Both axes of a tilting table use this fixed case for strain wave gear, output bearing and motor. Heights count from its seat in the housing, output side plus.

- Housing: 100 mm bore in a 144 mm recess; eight M5 threads on 130 mm, 15 degrees either side of the diagonals.
- Split roller bearing, 120 mm outside, 99.5 mm inside its outer ring, 16 mm thick. A retainer resting at +23 mm presses on it at +20 mm; nip 0.06 mm. Four M5 retainer screws lie on 130 mm, between the housing screws.
- A 90 mm ring turns down to +1.06 mm.
- Circular spline, 85 × 10 mm, front at -3.5 mm; twelve M4 screws on 75 mm.
- Motor adapter at -20.5 mm: 82 mm flange, 61.98 mm spigot, four M5 screws on 70 mm. The 60.6 mm wave generator enters there.
- One unit's rear carries a post, 7 mm hexagon, M4 × 8 stud.
- 137 N m in repeated peaks, about 160 N m when the tilt axis overruns into its stop; grease inside, coolant outside.
- 600 a year.

Bearing, spline and motor must share one axis, so their three bores are turned in one chucking. C45 is chosen because it grows like the bearing. Aluminium would open the 120 mm seat by a further 120 × 11e-6 × 20 = 0.03 mm over 20 K.

The bearing's shoulder lies 15.94 mm below the retainer's pressing face. The front is ground to suit, so the 16 mm ring is nipped by 0.06 mm. The shoulder is bored out to 106 mm and touches the outer ring only. Below it a 92 mm bore clears the turning ring by 1 mm.

The 7 mm floor takes the spline's and the motor's threads. Twelve M4 screws at 3.5 kN and a friction of 0.15 hold 12 × 3.5 × 37.5 × 0.15 = 236 N m, against 160 N m in an overrun: 1.5 times as much. The floor's 62 mm bore lets the wave generator through.

An O-ring round the 100 mm pilot seals the housing. The post's thread sits 45.5 mm off the axis, between the adapter's flange and the pilot's edge. Both cases have it, so one part serves both axes.

The model, in build123d:

```python
"""Gear case. z = 0 is the retainer's pressing face, 20 mm above the seat in the housing; the output side is up."""

from math import cos, dist, radians, sin
from build123d import *

SLIP = 0.05
NIP = 0.06  # clamps the bearing's split outer ring and presses it shut; the case's front is ground to suit bearing and retainer
CLEAR = {3: 3.4, 4: 4.5, 5: 5.5, 6: 6.6, 25: 25.5}
PITCH = {3: 0.5, 4: 0.7, 5: 0.8, 6: 1, 25: 1.5}
THIN_CORD = 1.5
CORD = 2
THICK_CORD = 3
GROOVE = {THIN_CORD: (2, 1.2), CORD: (2.7, 1.5), THICK_CORD: (4, 2.55)}  # width and depth, for 15 to 25 % of squeeze
TAP_ROOM, CONE = 2.5, 0.18  # pitches drilled beyond a blind thread; a drill's point, as a share of its diameter
RETAINER_TAP = (5, 11)
POST_TAP = (4, 9.5)
XR_OD = 120
XR_B = 16
TRACK_D = 90
SHOULDER_D = 106
CASE_D, CASE_FRONT, CASE_SEAT, PILOT_D, FLOOR_D, FLOOR_T, CASE_GROOVE = 144, 3, -20, 100, 62, 7, -23.5
CASE_PCD = 130
MOUNT_ANGLES = [a + b for a in range(0, 360, 90) for b in (30, 60)]
SPLINE_Z, SPLINE_D, SPLINE_W, SPLINE_PCD = -23.5, 85, 10, 75  # strain wave cup set, size 25
CASE_REAR = SPLINE_Z - SPLINE_W - FLOOR_T
MOTOR_PCD = 70
POST_R = 45.5
POST_ANGLE = 30
MOTOR_SCREWS = 4
MOTOR_START = 45
SPLINE_SCREWS = 12
RETAINER_SCREWS = 4


def section(corners):
    """The half section of a turned piece, from corners (diameter, z) or (diameter, z, chamfer)."""
    plain, points = [(c[0] / 2, c[1]) for c in corners], []
    for k, (corner, p) in enumerate(zip(corners, plain)):
        if len(corner) == 2:
            points.append(p)
        else:
            for q in plain[k - 1], plain[(k + 1) % len(plain)]:
                points.append(tuple(a + (b - a) * corner[2] / dist(p, q) for a, b in zip(p, q)))
    return points


def turned(corners):
    with BuildPart() as piece:
        with BuildSketch(Plane.XZ):
            Polygon(*section(corners), align=None)
        revolve(axis=Axis.Z)
    return piece.part


def tube(inner, outer, z0, z1):
    return turned([(inner, z1), (outer, z1), (outer, z0), (inner, z0)])


def circle(pcd, angles, z=0, start=0):
    """Places on a bolt circle: at the given angles, or so many evenly spaced."""
    if isinstance(angles, int):
        angles = [360 * k / angles for k in range(angles)]
    return [(pcd / 2 * cos(radians(start + a)), pcd / 2 * sin(radians(start + a)), z) for a in angles]


def tapped(m, depth):
    """A blind thread going down from z = 0, in its deeper tap drill hole."""
    core, floor = m - PITCH[m], -depth - TAP_ROOM * PITCH[m]
    return turned([(0, 0), (m, 0), (m, -depth), (core, -depth), (core, floor), (0, floor - CONE * core)])


def ring_groove(bore, z, cord=CORD):
    width, depth = GROOVE[cord]
    return tube(bore - 2 * depth, bore + 1, z - width / 2, z + width / 2)


POST = Rot(0, 0, POST_ANGLE) * Pos(POST_R, 0, CASE_REAR) * Rot(180, 0, 0)
CASE = [(XR_OD, CASE_FRONT, 0.5), (CASE_D - 0.2, CASE_FRONT, 0.5), (CASE_D - 0.2, CASE_SEAT, 0.5), (PILOT_D - SLIP, CASE_SEAT),
        (PILOT_D - SLIP, CASE_REAR, 1), (FLOOR_D, CASE_REAR, 0.8), (FLOOR_D, SPLINE_Z - SPLINE_W), (SPLINE_D, SPLINE_Z - SPLINE_W),
        (SPLINE_D, CASE_SEAT, 0.5), (TRACK_D + 2, CASE_SEAT), (TRACK_D + 2, -XR_B - 1), (SHOULDER_D, -XR_B - 1), (SHOULDER_D, NIP - XR_B), (XR_OD, NIP - XR_B)]

with BuildPart() as case:
    add(turned(CASE))
    add(ring_groove(PILOT_D, CASE_GROOVE), mode=Mode.SUBTRACT)
    with Locations(*circle(CASE_PCD, MOUNT_ANGLES)):
        Hole(CLEAR[5] / 2)
    with Locations(*circle(CASE_PCD, RETAINER_SCREWS, CASE_FRONT)):
        add(tapped(*RETAINER_TAP), mode=Mode.SUBTRACT)
    with PolarLocations(SPLINE_PCD / 2, SPLINE_SCREWS):
        Hole(4 / 2)  # M4
    with PolarLocations(MOTOR_PCD / 2, MOTOR_SCREWS, MOTOR_START):
        Hole(5 / 2)  # M5
    with Locations(POST):
        add(tapped(*POST_TAP), mode=Mode.SUBTRACT)

result = case.part
```
